Needed: one of the two skins that close round the ribs and foam of a drone's outer elevon. Each craft takes two, one on each wing, so 120 a year. Sizes are in mm, out from the centre line.

1. The elevon runs from 517.5 to 1,126 out. Its hinge line sweeps forward 8.7 degrees.
2. At the inner end it meets another elevon, which is 21.2 thick and reaches 205 behind the hinge line.
3. Three hinge brackets, 3 thick with eyes of 4.5 radius, enter from ahead at 531, 840 and 1,112 out. Leave them 2 each way along the span.
4. The wing's rear wall stands 6.5 ahead of the hinge line. The elevon swings 35 degrees each way without touching it.
5. The propeller's disc reaches 720 out; control in hover depends on its wash.
6. The hinge moment of the whole elevon is 1.6 N m. Mass behind the hinge counts heavily.

Mass decides the skin: 0.4 ASA sheet, with the foam behind it keeping it from buckling. It is formed in a hollow tool, and the notches are routed.

The elevon's section is symmetric about the chord plane, so this skin serves as the left elevon's back and, turned over, as the right one's belly.

The nose is an arc of 5 radius about the hinge line, followed by a flat bevel at 35 degrees. At full travel the bevel stands square to the chord plane, 5 ahead of the hinge line, so at least 1.5 of gap remains. Three notches 7 wide leave each 3 bracket its 2 each way.

The skin stays deep out to about 684, behind the propeller, then narrows quickly and ends about 71 behind the hinge line at the tip. The trailing edge is 2.6 thick over both skins. It turns in with 6 degrees of draft, so the skin leaves its tool and meets its partner at the seam.

CAD program (build123d, mm):

```python
"""Outer elevon shell B, as the left elevon's back skin: outward is -x, the back +y, the nose +z. The hinge line meets the centre line at z = 247.
It is drawn at +x, and mirrored at the end."""

import functools
import math
from build123d import *

HINGE_ROOT, HINGE_SWEEP = 247, 8.7
JOINT_X = 517
SEAM = 0.5
EDGE = 1.3
ELEVON_SKIN = 0.4
TRIM = 0.08
ELEVON_IN, ELEVON_OUT = 198, 1126
ELEVON_EDGE = ((ELEVON_IN, 192, 0), (240, 176, 18), (325, 72, 36), (684, 164, 30), (757, 285, 28), (ELEVON_OUT, 348, 0))
ELEVON_THICK = (13, 10.6, 7.8)  # half thickness at the root, the joint and the tip
ELEVON_NOSE, ELEVON_RANGE = 5, 35
WALL_DRAFT = 6
INNER_HINGES, OUTER_HINGES = (212, 503), (531, 840, 1112)
NOTCH = 4
NOTCH_AFT = 8
FLOAT_NOTCH = 7  # leaves a bracket 2 each way: the outer elevon grows 1.4 against the wing in 30 K
LINK_X = 443
HORN_FOOT = (-34, -8)
SIN, COS = math.sin(math.radians(HINGE_SWEEP)), math.cos(math.radians(HINGE_SWEEP))


def hinge_z(x):
    return HINGE_ROOT + abs(x) * SIN / COS


def joined(curves, corners):
    return Wire([*curves, *(Edge.make_line(a, b) for a, b in zip(corners, corners[1:]))])


def stations(x0, x1, pitch):
    """Even stations that run on past both ends, where a loft is less true."""
    return [pitch * k for k in range(math.floor(x0 / pitch) - 5, math.ceil(x1 / pitch) + 6)]


def between(solid, x0, x1):
    return solid.split(Plane.YZ.offset(x0)).split(Plane.YZ.offset(x1), Keep.BOTTOM)


def elevon_edge(x):
    """Height of the elevon's trailing edge: straight runs with rounded corners."""
    slopes = [(b[1] - a[1]) / (b[0] - a[0]) for a, b in zip(ELEVON_EDGE, ELEVON_EDGE[1:])]
    z = ELEVON_EDGE[0][1] + slopes[0] * (x - ELEVON_IN)
    for (corner, _, reach), before, after in zip(ELEVON_EDGE[1:], slopes, slopes[1:]):
        d = x - corner
        z += (after - before) * (d if d > reach else max(d + reach, 0) ** 2 / (4 * reach))
    return z


def elevon_lines(x, inset=0):
    """Half an elevon's section as (half thickness, height): nose, middle and end of the nose's arc, end of the bevel, trailing edge."""
    root, joint, tip = ELEVON_THICK
    rows = ((ELEVON_IN, root), (JOINT_X, joint), (ELEVON_OUT, tip))
    thick = sum(h * math.prod((x - b) / (a - b) for b, _ in rows if b != a) for a, h in rows)
    bevel, axis, r = math.radians(ELEVON_RANGE), hinge_z(x), ELEVON_NOSE - inset
    crest = axis + (ELEVON_NOSE - thick * math.sin(bevel)) / math.cos(bevel) - inset * math.tan(math.pi / 4 - bevel / 2)
    rear = elevon_edge(x) + inset * math.hypot(1, elevon_edge(x + 0.5) - elevon_edge(x - 0.5))
    edge = EDGE + (thick - EDGE) * (rear - elevon_edge(x)) / (crest - elevon_edge(x))
    return [*((r * math.sin(a), axis + r * math.cos(a)) for a in (0, bevel / 2, bevel)), (thick - inset, crest), (edge - inset, rear)]


def elevon_half(x0, x1, past=0):
    """The back half of an elevon from x0 to x1: its skin, or the solid under it, carried past the chord plane with draft."""
    lean, rim = math.tan(math.radians(WALL_DRAFT)), -past or TRIM

    def side(x, inset):
        nose, middle, shoulder, crest, rear = (Vector(x, *p) for p in elevon_lines(x, inset))
        nose = Vector(x, max(rim, 0), nose.Z)
        return nose, Edge.make_three_point_arc(nose, middle, shoulder), [shoulder, crest, rear, Vector(x, rim, rear.Z - (rear.Y - rim) * lean)]

    def section(x):
        (nose, arc, flank), (inner_nose, inner_arc, inner_flank) = side(x, 0), side(x, ELEVON_SKIN)
        if past:
            return joined([arc], [*flank, Vector(x, -past, nose.Z + past * lean), nose])
        return joined([Edge.make_line(inner_nose, nose), arc, inner_arc], flank + inner_flank[::-1])

    return between(Solid.make_loft([section(x) for x in stations(x0, x1, 6)]), x0, x1)


def hinge_plan(x):
    """On the hinge line: along it, ahead of it, out of the belly."""
    return Plane(origin=(x, 0, hinge_z(x)), x_dir=(COS, 0, SIN), z_dir=(0, -1, 0))


def moved(plane, *shift):
    return Plane(origin=plane.from_local_coords(shift), x_dir=plane.x_dir, z_dir=plane.z_dir)


def round_bar(plane, d, start, end):
    return Solid.make_cylinder(d / 2, end - start, plane.offset(start))


def square_bar(plane, size, start, end, radius=0):
    with BuildPart() as bar:
        with BuildSketch(plane.offset(start)):
            RectangleRounded(*size, radius) if radius else Rectangle(*size)
        extrude(amount=end - start)
    return bar.part


FAR = 120
LINK = hinge_plan(LINK_X)


def nose_notch(x):
    return moved(hinge_plan(x), 0, 0, 0), (FLOAT_NOTCH, 2 * NOTCH_AFT), 1.5


INNER_ELEVON_OPENINGS = [*map(nose_notch, INNER_HINGES), (moved(LINK, 0, sum(HORN_FOOT) / 2, 0), (NOTCH, HORN_FOOT[1] - HORN_FOOT[0] + 2), 1.5)]
OUTER_ELEVON_OPENINGS = [nose_notch(x) for x in OUTER_HINGES]
INNER_ELEVON_SPAN = (ELEVON_IN, JOINT_X - SEAM)
OUTER_ELEVON_SPAN = (JOINT_X + SEAM, ELEVON_OUT)


def cutter(plane, size, radius):
    return round_bar(plane, size[0], -FAR, FAR) if 2 * radius >= size[0] else square_bar(plane, size, -FAR, FAR, radius)


@functools.cache
def elevon_shell(span):
    """The elevons' section is symmetric: the right one's back shell is the left one's belly shell."""
    with BuildPart() as shell:
        add(elevon_half(*span))
        add([cutter(*opening) for opening in (INNER_ELEVON_OPENINGS if span == INNER_ELEVON_SPAN else OUTER_ELEVON_OPENINGS)], mode=Mode.SUBTRACT)
    return shell.part


part = elevon_shell(OUTER_ELEVON_SPAN)

with BuildPart() as piece:
    mirror(part, about=Plane.YZ)

result = piece.part
```
